- Design the outer shell of a wing control surface on an unmanned aircraft. It swings 30° up and 25° down about its hinge axis.
- The surface is 1,526 mm long. Its trailing edge lies 257 mm behind the axis, and its nose is a 38 mm radius about the axis.
- Measured from the inner end, hinge brackets 10 mm thick reach the axis from ahead at 76, 750 and 1,290 mm. Their bearings are 11 mm wide.
- At 775 mm an 8 mm thick horn enters from below. It reaches 72 mm aft of the axis.
- Each hinge has a screw 37 mm long with a 13 mm head. It goes in along the axis from the inner side, and a mechanic must reach it from below.
- Ribs stand on both sides of every hinge and of the horn, and at both ends.
- The horn brings in up to 250 N·m.
- It lives outdoors. 48 a year.

A closed shell carries the horn's torque. With half of the 250 N·m going each way, the shear flow is 125,000 / (2 × 11,800 mm²) = 5.3 N/mm. That is about 7 MPa in 0.8 mm sheet. The metal is far from yielding, but the flat sides are 254 mm wide and can wrinkle in shear from about 5.4 × 70,000 × (0.8 / 254)² = 3.7 MPa. Above some 140 N·m at the horn, shallow waves may show beside it; they spring back.

One sheet rolled round the 38 mm nose needs only one seam, a weld along the trailing edge. 5052-H32 takes both the rolling and the welding.

All openings are laser-cut in the flat. Three slots 11.6 mm wide go round the nose for the hinges. The horn's slot is 8.6 mm wide and runs 72 mm into the lower side, so the horn can go in after the shell is closed.

Beside each hinge, on the inner side, a 46 mm long window under the nose lets in the 37 mm screw and its key. The window is only 22 mm wide, so a plain hexagon key swings about 27° in it and never reaches its next grip at 60°. Turn the screw with a 4 mm bit in a small ratchet ring spanner. The shell is open at these cuts, so it relies there on the ribs beside them. Paint protects it.

The model, in build123d:

```python
"""Left elevon skin. Z runs along the hinge axis from the inner end, X aft, Y up."""

import math
from functools import cache
from build123d import *

def polar(radius, angle):
    return radius * math.cos(math.radians(angle)), radius * math.sin(math.radians(angle))


SKIN = 0.8
BOND = 0.1  # bond line under the skins
SIDES = (1, -1)  # the two flat sides of the skin
UPPER, LOWER = 1, -1
ROOT_Y = 2640
BODY_ROWS = [  # leading edge x, trailing edge x, chord z, depth above the chord, depth below
    (-30, 5750, -10, 620, 456),
    (60, 5730, 0, 618, 448),
    (385, 5712, 12, 600, 427),
    (1040, 5693, 26, 532, 385),
    (1960, 5675, 40, 420, 325),
    (2900, 5656, 55, 298, 240),
    (3620, 5637, 70, 200, 165),
    (4050, 5619, 85, 132, 108),
    (4250, 5600, 100, 110, 80),
]
EDGE_HALF = 1  # half the thickness of a trailing edge
REFLEX, REFLEX_RUN = 70, 320  # the body's tail sweeps up, which trims the aircraft in place of the elevons; its rise, and the length in which that fades to 1/e
TIP_Y = 5725
TIP_ROW = (5865, 6905, 282, 84, 38)
WASHOUT = 18  # the tip's trailing edge stands this much higher than its leading edge
TIP_RIB_Y = 5660
SURFACE_CHORD = 280
ELEVON_NOSE = 38
ELEVON_START_Y = 2780
ELEVON_LENGTH = 1526
ELEVON_HINGES = (76, 750, 1290)
HORN_AT = 775
HINGE_GAP = 11.6
HINGE_WINDOWS, HINGE_WINDOW = [(z - 56, z - 10) for z in ELEVON_HINGES], (16, 6)  # under the nose, for screw and key; reach round the nose and along the side
ELEVON_SLOTS = [*((z, HINGE_GAP, 2, 2) for z in ELEVON_HINGES), (HORN_AT, 8.6, 72, 2)]  # round the nose: place, width, reach into the lower and the upper side


def foil(u):
    """Thickness of the aerofoil at u squared of its chord: 1 at a third of it."""
    return 1.5 * math.sqrt(3) * u * (1 - u * u)


def blunt(share):
    """Room for the seam at the leading edge, and for two skins at the trailing edge."""
    return BOND / 2 + EDGE_HALF * share


@cache
def body_row(y):
    rows = [BODY_ROWS[1], *BODY_ROWS, tuple(2 * a - b for a, b in zip(BODY_ROWS[-1], BODY_ROWS[-2]))]
    s = abs(y) / ROOT_Y * (len(BODY_ROWS) - 1)
    k = min(int(s), len(BODY_ROWS) - 2)
    t = s - k
    shares = ((1 - t) ** 3, 3 * t**3 - 6 * t * t + 4, 1 + 3 * t + 3 * t * t - 3 * t**3, t**3)
    return [sum(w * v for w, v in zip(shares, column)) / 6 for column in zip(*rows[k : k + 4])]


def wing_row(y):
    share = (abs(y) - ROOT_Y) / (TIP_Y - ROOT_Y)
    return [a + (b - a) * share for a, b in zip((*BODY_ROWS[-1], 0), (*TIP_ROW, WASHOUT))]


def reflex(x, y):
    return REFLEX * (1 - (y / ROOT_Y) ** 2) * math.exp((x - body_row(y)[1]) / REFLEX_RUN)


def outer_z(x, y, side):
    lead, trail, z, above, below, twist = (*body_row(y), 0) if abs(y) <= ROOT_Y else wing_row(y)
    share = max((x - lead) / (trail - lead), 0)
    return z + (reflex(x, y) if abs(y) <= ROOT_Y else twist * share) + side * ((above if side > 0 else below) * foil(math.sqrt(share)) + blunt(share))


def polygon(points):
    turning = sum(a[0] * b[1] - b[0] * a[1] for a, b in zip(points, [*points[1:], points[0]]))
    return Face(Wire.make_polygon(points if turning > 0 else points[::-1]))


def hinge_point(y):
    x = wing_row(y)[1] - SURFACE_CHORD
    return Vector(x, y, (outer_z(x, y, UPPER) + outer_z(x, y, LOWER)) / 2)


@cache
def hinge_plane():
    """Inner end of the right elevons' hinge line: Z along it, X level and aft, Y down."""
    along = (hinge_point(TIP_RIB_Y) - hinge_point(ELEVON_START_Y)).normalized()
    return Plane(hinge_point(ELEVON_START_Y), along.cross(Vector(0, 0, 1)), along)


UP = (0, 0, 1)
ELEVON_CHORD = round(SURFACE_CHORD * hinge_plane().x_dir.X)


def wedge(nose, chord):
    """A control surface is one sheet rolled round its nose: half of its wedge angle, and the length of a flat side."""
    half = math.asin((nose - SKIN) / chord)
    return math.degrees(half), chord * math.cos(half) - 1


def surface_skin(nose, chord, length, slots=(), windows=()):
    half, side = wedge(nose, chord)
    on_side = lambda radius, aft, way: tuple(Vector(polar(radius, way * (90 - half))) + polar(aft, -way * half))[:2]
    with BuildPart() as part:
        with BuildSketch():
            with BuildLine():
                for radius in (nose - SKIN, nose):
                    ThreePointArc(on_side(radius, 0, 1), (-radius, 0), on_side(radius, 0, -1))
                for way in SIDES:
                    Polyline(on_side(nose, 0, way), on_side(nose, side, way), on_side(nose - SKIN, side, way), on_side(nose - SKIN, 0, way))
            make_face()
        extrude(amount=length, dir=UP)
        for middle, width, lower, upper in slots:
            ends = [on_side(2 * nose, lower, 1), on_side(nose / 2, lower, 1), on_side(nose / 2, upper, -1), on_side(2 * nose, upper, -1)]
            with BuildSketch(Plane.XY.offset(middle)):
                add(polygon([*ends, (-2 * nose, -2 * nose), (-2 * nose, 2 * nose)]))
            extrude(amount=width / 2, both=True, mode=Mode.SUBTRACT)
        front = 90 - half + math.degrees(HINGE_WINDOW[0] / (nose - SKIN / 2))
        for start, end in windows:
            with BuildSketch(Plane.XY.offset(start)):
                add(polygon([polar(nose / 2, front), polar(2 * nose, front), *(on_side(radius, HINGE_WINDOW[1], 1) for radius in (2 * nose, nose / 2))]))
            extrude(amount=end - start, mode=Mode.SUBTRACT)
    return part.part


@cache
def make_right_elevon_skin():
    return surface_skin(ELEVON_NOSE, ELEVON_CHORD, ELEVON_LENGTH, ELEVON_SLOTS, HINGE_WINDOWS)


right = make_right_elevon_skin()

with BuildPart() as part:
    add(right)
    mirror(about=Plane.XZ, mode=Mode.REPLACE)

result = part.part
```
